- Rear skin and top deck of a round floor robot; 60,000 a year.
- Datum: centre on the floor, front −y, mm.
- Chassis: six 2.9 screws from below at (±88, −128), (±156, 30), (84, 135), (−93.5, 129.5), z 69.
- Bumper: same cone, radius 173 at z 24, 168 at z 82; ends at y 8, moves back 4. Its top rim reaches in to radius 155.5; the rim's underside falls from z 81.8 there to 80.9 at radius 165.7.
- Cover and lid: radius 150, z 81.2 to 84; 2.9 screws (±88, −74), (0, −139); magnets (±118, 52).
- Lidar: 65 across at (0, −48); 2.2 cap screws at radius 39.2, −90, 30 and 150 degrees.
- Bin: x −60 to 74, y 7.4 to 60.
- Button: 54 × 14 at (0, −114); board screws (±36, −114), z 73.6.
- Mop pins, 5 across, to z 74.8: (111.4, 112.4); (−85.3, 56.5) turns, pushed up by 3.4 N. Gearboxes stop at z 68.
- Rear: valve z 66; contacts x ±22, to z 44; exhaust x 37 to 63; infrared eye (70, 38).

Everything on top hangs on this piece, so skin and deck are one injection moulding in PC-ABS, which is tough enough for knocks against furniture. The skin is 2.3 mm thick and the deck 2.4 mm. The wall already leans in by about 5 degrees to follow the bumper, and that frees it from the mould. Only the openings in the rear wall need a slide.

The wall starts at y 20, so 8 mm remain when the bumper is pushed in. End walls close the skin there. The deck is sunk, so that cover and lid lie flush. Behind y 20 the lid lies in a recess of 150.4 mm radius; in front the deck runs on to radius 160, under the bumper's top rim. When the bumper is fully pushed in, that rim would overlap a square front edge by 0.15 mm. So the deck's edge is bevelled on top, 0.5 mm deep over its outer 4 mm, which leaves a gap of 0.2 mm. The bosses of cover and turret reach down into tubes under the deck, and their screws come from below through the tubes' floors. The cover's three holes are 3.3 mm wide. The heads of the cap's 2.2 screws are only about 4 mm across, and over such a hole they would keep a seat just 0.35 mm wide, which is too little. So the cap's three holes are 2.5 mm, and the seat is 0.75 mm wide.

Two sockets steady the tops of the mop pins, and their rims at z 68 stop the gearboxes. The right socket has a floor at z 75.1. It holds the turning pin down against the 3.4 N, with 0.3 mm of play.

The part in build123d (millimetres):

```python
"""Upper shell."""

import math
from build123d import *

DRAFT = 1  # degrees, on every moulded wall deeper than 3
LEAST_DRAFT, FIT_DRAFT = 0.6, 0.52  # ribs and bores; journals, seats and the deepest walls
PILOT, SMALL_PILOT = 2.3, 1.7
CLEAR, SMALL_CLEAR = 3.3, 2.5
BOSS, GRIP = 6.6, 9  # a screw boss and the depth of its pilot hole
SIDES = (1, -1)  # +x is the robot's left
CONTACT_X = 22
SKIRT_R, SKIRT_Z, SHOULDER_R, SHOULDER_Z, SKIN = 173, 24, 168, 82, 2.3
TOP_R = 150
TOP_Z = 84
DECK_Z = 81.2
SHELL_START = 20
LIDAR_AT = (0, -48)
BUTTON_Y, BUTTON_HALF, BUTTON_W = -114, 20, 14
PLATE = 2.4  # floors and decks
FLOOR_Z = 22
DECK_UNDER = DECK_Z - PLATE
BIN_X = (-60, 74)
BIN_Y = (7.4, 60)
MOP_AT = (65, 100)
MOP_LIFT = 10
MOP_ARM = 48
MOP_ANGLES = (105, -25)
MOP_PIVOT = (0, -MOP_ARM)
MOP_PIN_Z, MOP_PIN_L, MOP_END_PLAY = FLOOR_Z - 2.2, 55, 0.3  # a mop's pivot pin
VALVE_Z = 66
RECEIVER_AT = (70, 141.5)
SHELL_SCREWS, SHELL_SCREW_Z = [(88, -128), (-88, -128), (156, 30), (-156, 30), (84, 135), (-93.5, 129.5)], 69
COVER_SCREWS, DECK_WELL_Z, LID_MAGNETS = [(88, -74), (-88, -74), (0, -139)], 73, [(s * 118, 52) for s in SIDES]
BOARD_T = 1.6
BUTTON_BOARD_Z, BUTTON_BOARD_SCREWS = 72, [(s * 36, BUTTON_Y) for s in SIDES]
CONTACT_HALF = 6
CONTACT_TOP = 44
PLANES = {"z": Plane.XY, "y": Plane.XZ, "x": Plane.YZ}  # sketches lie in (x, y), (x, z) and (y, z)


def polar(r, angle, about=(0, 0)):
    return about[0] + r * math.cos(math.radians(angle)), about[1] + r * math.sin(math.radians(angle))


def poly(*corners):
    """A polygon; a third number rounds that corner."""
    points = [c[:2] for c in corners]
    if sum(a[0] * b[1] - a[1] * b[0] for a, b in zip(points, points[1:] + points[:1])) < 0:
        points.reverse()
    with BuildSketch() as sketch:
        Polygon(*points, align=None)
        for x, y, r in (c for c in corners if len(c) > 2 and c[2] > 0):
            fillet(sketch.vertices().sort_by_distance((x, y, 0))[0], r)
    return sketch.sketch


def rect(x0, x1, y0, y1, r=0):
    with BuildSketch() as sketch:
        with Locations(((x0 + x1) / 2, (y0 + y1) / 2)):
            RectangleRounded(abs(x1 - x0), abs(y1 - y0), r) if r else Rectangle(abs(x1 - x0), abs(y1 - y0))
    return sketch.sketch


def discs(d, *centres):
    with BuildSketch() as sketch:
        with Locations(*[tuple(c[:2]) for c in centres or [(0, 0)]]):
            Circle(d / 2)
    return sketch.sketch


def hull(*circles):
    """The outline round circles (x, y, r), taken anticlockwise."""
    ways = [math.degrees(math.atan2(b[1] - a[1], b[0] - a[0]) - math.acos((a[2] - b[2]) / math.dist(a[:2], b[:2]))) for a, b in zip(circles, circles[1:] + circles[:1])]
    with BuildSketch() as sketch:
        with BuildLine():
            for k, (c, after) in enumerate(zip(circles, circles[1:] + circles[:1])):
                turn = (ways[k] - ways[k - 1]) % 360
                ThreePointArc(*[polar(c[2], ways[k - 1] + turn * t, c) for t in (0, 0.5, 1)])
                Line(polar(c[2], ways[k], c), polar(after[2], ways[k], after))
        make_face()
    return sketch.sketch


def slot(a, b, width):
    return hull((*a, width / 2), (*b, width / 2))


def union(*sketches):
    return sketches[0] + list(sketches[1:])


def prism(sketches, start, end, axis="z", draft=DRAFT):
    """Solids that have the sketches' outlines at start, and narrow toward end."""
    plane = PLANES[axis]
    sign = -1 if axis == "y" else 1
    base, way = plane.offset(sign * start), plane.z_dir * sign * (end - start)
    solids = []
    for face in (f for s in (sketches if isinstance(sketches, (list, tuple)) else [sketches]) for f in s.faces()):
        solid = Solid.extrude(base.location * face, way)
        if draft and way.length > 3.01:
            sides = [f for f in solid.faces() if abs(f.normal_at().dot(plane.z_dir)) < 0.5]
            solid = solid.draft(sides, Plane(base.origin, z_dir=way), draft)
        solids.append(solid)
    return solids


def block(sketches, start, end, axis="z", draft=DRAFT):
    first, *rest = prism(sketches, start, end, axis, draft)
    return first + rest if rest else first


def pad(sketches, start, end, axis="z", draft=DRAFT):
    add(prism(sketches, start, end, axis, draft))


def pocket(sketches, start, end, axis="z", draft=DRAFT):
    add(prism(sketches, start, end, axis, draft), mode=Mode.SUBTRACT)


def holes(d, centres, start, end, axis="z"):
    pocket(discs(d, *centres), start, end, axis, 0)


def turned(*profile):
    """The solid of an (r, z) profile about the z axis."""
    with BuildPart() as part:
        with BuildSketch(Plane.XZ):
            add(poly(*profile))
        revolve(axis=Axis.Z)
    return part.part


def bosses(centres, root, tip, axis="z", d=BOSS, pilot=PILOT):
    """Screw bosses, cored to their root."""
    pad(discs(d, *centres), tip, root + math.copysign(0.3, root - tip), axis, -LEAST_DRAFT)
    holes(pilot, centres, tip, root, axis)


def posts(centres, back, tip, axis="z", floor=GRIP, hole=PILOT, d=8.4, bore=4.8):
    """Tall bosses, hollow from the back of the wall that they stand on."""
    way = math.copysign(1, tip - back)
    pad(discs(d, *centres), tip, back, axis, -LEAST_DRAFT)
    pocket(discs(bore, *centres), tip - way * floor, back - way * 0.01, axis, -LEAST_DRAFT)
    holes(hole, centres, tip, tip - way * (floor + 0.1), axis)


def wells(centres, back, tip, axis="z", hole=CLEAR):
    """Tubes that take another part's bosses, with a screw's hole through each floor."""
    posts(centres, back, tip, axis, floor=2.4, hole=hole, d=10.4, bore=6.8)


def skin_r(z):
    """Radius of the leaning side wall."""
    return SKIRT_R + (SHOULDER_R - SKIRT_R) * (z - SKIRT_Z) / (SHOULDER_Z - SKIRT_Z)


def rear_slide_holes():
    """Exhaust slots, refill port and the dock receiver's eye."""
    vents = [slot((x, 48), (x, 70), 2.6) for x in range(38, 63, 6)]
    return [*vents, discs(13, (0, VALVE_Z)), slot(*[(RECEIVER_AT[0] + s * 2, 38) for s in SIDES], 7)]


def turret_screws():
    return [polar(39.2, a, LIDAR_AT) for a in (-90, 30, 150)]


def mop_place(side):
    """Frame of the left (1) or right (-1) mop: origin on its spindle."""
    return Location((side * MOP_AT[0], MOP_AT[1], 0), (0, 0, MOP_ANGLES[side < 0]))


def on_mop(side, point):
    return tuple((mop_place(side) * Pos(point)).position)[:2]


def button_outline(grow):
    return slot((-BUTTON_HALF, BUTTON_Y), (BUTTON_HALF, BUTTON_Y), BUTTON_W + 2 * grow)


BUTTON_ROOT = BUTTON_Y - 16


def button_arms(grow):
    """The two arms on which the button springs."""
    return [rect(s * (10 - grow), s * (14 + grow), BUTTON_ROOT - grow, BUTTON_Y) for s in SIDES]


def button_root(grow):
    """The bar that joins them, held between deck and top cover."""
    return rect(-BUTTON_HALF - grow, BUTTON_HALF + grow, BUTTON_ROOT - 15 - grow, BUTTON_ROOT + grow, 2)


MOP_TOP = 58

rim, recess = SKIRT_Z - 0.8, TOP_R + 0.4
wall = turned((skin_r(rim) - SKIN, rim), (SKIRT_R - 1.2, rim), (skin_r(rim + 5), rim + 5), (skin_r(SHOULDER_Z + 0.6), SHOULDER_Z + 0.6, 1.5), (recess, TOP_Z), (recess, DECK_UNDER + 1),
              (recess + 3, DECK_UNDER + 1), (recess + 3.2, TOP_Z - SKIN - 0.2), (skin_r(SHOULDER_Z - 2) - SKIN, SHOULDER_Z - 1.6))
pivots = [on_mop(s, MOP_PIVOT) for s in SIDES]
with BuildPart() as part:
    # the deck's front edge is bevelled, to clear the rim of the pushed bumper
    add(turned((0, DECK_UNDER), (160, DECK_UNDER), (160, DECK_Z - 0.5), (156, DECK_Z), (0, DECK_Z)) & block(rect(-200, 200, -200, SHELL_START + 1), 0, TOP_Z, draft=0))
    pad(discs(2 * recess + 6), DECK_UNDER, DECK_Z)
    behind = lambda depth: block(rect(-200, 200, SHELL_START, SHELL_START + depth), TOP_Z + 1, 0, draft=FIT_DRAFT)
    add(wall & behind(200))
    # end walls behind the bumper's gaps
    ends = [poly((s * 164.4, rim), (s * 170.5, rim), (s * 165.5, SHOULDER_Z), (s * 152, SHOULDER_Z + 0.5), (s * 152, DECK_UNDER), (s * 161, DECK_UNDER - 2)) for s in SIDES]
    add([end & behind(2.8) for end in prism(ends, SHELL_START - 1, SHELL_START + 4, "y", 0)])
    pocket(rear_slide_holes(), 146, 180, "y", 0)
    pocket([rect(s * CONTACT_X - CONTACT_HALF - 0.9, s * CONTACT_X + CONTACT_HALF + 0.9, 164, 180) for s in SIDES], rim - 1, CONTACT_TOP + 1)
    # the deck under the lids
    pocket([discs(68, LIDAR_AT), rect(BIN_X[0] - 0.6, BIN_X[1] + 0.6, BIN_Y[0] - 0.6, BIN_Y[1] + 0.6, 4), union(button_outline(2), *button_arms(0.5))], DECK_UNDER, DECK_Z)
    wells(COVER_SCREWS, DECK_Z, DECK_WELL_Z)
    wells(turret_screws(), DECK_Z, DECK_WELL_Z, hole=SMALL_CLEAR)  # 2.2 screws have small heads
    pocket(button_root(0.15), DECK_Z, DECK_Z - 0.9)
    bosses(SHELL_SCREWS[:2], DECK_UNDER + 0.5, SHELL_SCREW_Z)
    bosses(SHELL_SCREWS[2:], DECK_Z + 0.3, SHELL_SCREW_Z)
    bosses(BUTTON_BOARD_SCREWS, DECK_UNDER, BUTTON_BOARD_Z + BOARD_T, d=5.4, pilot=SMALL_PILOT)
    thrust = MOP_PIN_Z + MOP_PIN_L + MOP_END_PLAY  # the right socket's floor holds the swinging mop down against its pad's spring
    for pivot, root, floor in zip(pivots, (DECK_Z + 0.3, DECK_UNDER), (DECK_Z + 0.3, thrust)):
        pad(discs(8.8, pivot), MOP_TOP + MOP_LIFT, root + 0.3, draft=-DRAFT)
        pocket(discs(5.1, pivot), floor, MOP_TOP + MOP_LIFT, draft=-LEAST_DRAFT)
    pocket(discs(5.1, pivots[1]), DECK_Z, thrust + PLATE)
    pad(discs(13, *LID_MAGNETS), DECK_UNDER + 0.5, 74.4)
    holes(9.6, LID_MAGNETS, DECK_Z, 79)
    holes(6.1, LID_MAGNETS, 79, 76)

result = part.part
```
